This part joins the ceramic body of a vacuum vessel to its copper end plate, gas-tight, and carries 60 A rms at 13.56 MHz.

Zero is the ceramic's end face. That face is flat and metallised between 53 and 61 mm diameter. The plate's shoulder, 52.6 mm across, sits 12.5 mm away. From the shoulder a spigot of 50.75 mm diameter reaches 3 mm back towards the ceramic. An electrode of 48 mm diameter, at the same voltage as this part, stands inside, from the spigot's end to beyond zero. Outside, keep within 61 mm.

Both joints are brazed in one go at 780 °C. Alumina shrinks far less than metal on cooling, and the ceramic must not crack. After that there is vacuum inside and 1 bar outside, up to 125 °C. We build 3,000 vessels a year, with one of these in each.

The cooling braze decides this part. Over a 60 mm joint copper shrinks about 60 × 11×10⁻⁶ × 760 = 0.5 mm more than alumina. Something has to give, and it should be soft, thin copper. Oxygen-free copper also carries the current and suits vacuum brazing.

The sleeve is 52 mm outside with a 0.8 mm wall, and flares into a 60 mm foot of the same thickness. The flare has a 1.6 mm radius outside and 2.4 inside. That leaves a flat band from 55.2 to 60 mm on the ceramic, 2.4 mm wide, for the seal.

It is spun, which needs only a simple former at 3,000 a year. The far end is then bored to 50.8 mm for 3.3 mm, so the plate's spigot enters with 0.05 mm for filler. The plain 50.4 mm bore clears the electrode by 1.2 mm.

CAD program (CadQuery, mm):

```python
"""Lower sleeve."""

import cadquery as cq

BREAK = 0.3  # the mouth is this much deeper than the plate's spigot is long
SLEEVE_D = 52
LOWER_SLEEVE_L = 12.5
FLARE_R = 1.6
SLEEVE_WALL, FOOT_D = 0.8, 60  # thin enough to yield as the seal cools
SLEEVE_MOUTH = 50.8  # bored to take the plate
BEAD_DEPTH = 2.5
BEAD_H = 2
PLATE_T = 7.5
SLEEVE_SEAT = BEAD_DEPTH + BEAD_H
PLATE_SPIGOT_L = PLATE_T - SLEEVE_SEAT

length = LOWER_SLEEVE_L

inside = SLEEVE_D - 2 * SLEEVE_WALL
barrel = cq.Workplane("XY").circle(SLEEVE_D / 2).extrude(length)
sleeve = cq.Workplane("XY").circle(FOOT_D / 2).extrude(SLEEVE_WALL).union(barrel)

# flare between the barrel and the foot
sleeve = sleeve.edges(cq.selectors.RadiusNthSelector(0)).edges("<Z").fillet(FLARE_R)

# bore, with the mouth for the plate
sleeve = (
    sleeve.faces(">Z")
    .workplane(origin=(0, 0, length))
    .cboreHole(inside, SLEEVE_MOUTH, PLATE_SPIGOT_L + BREAK)
)

# flare inside the foot
sleeve = (
    sleeve.faces("<Z")
    .edges(cq.selectors.RadiusNthSelector(0))
    .fillet(FLARE_R + SLEEVE_WALL)
)

result = sleeve
```
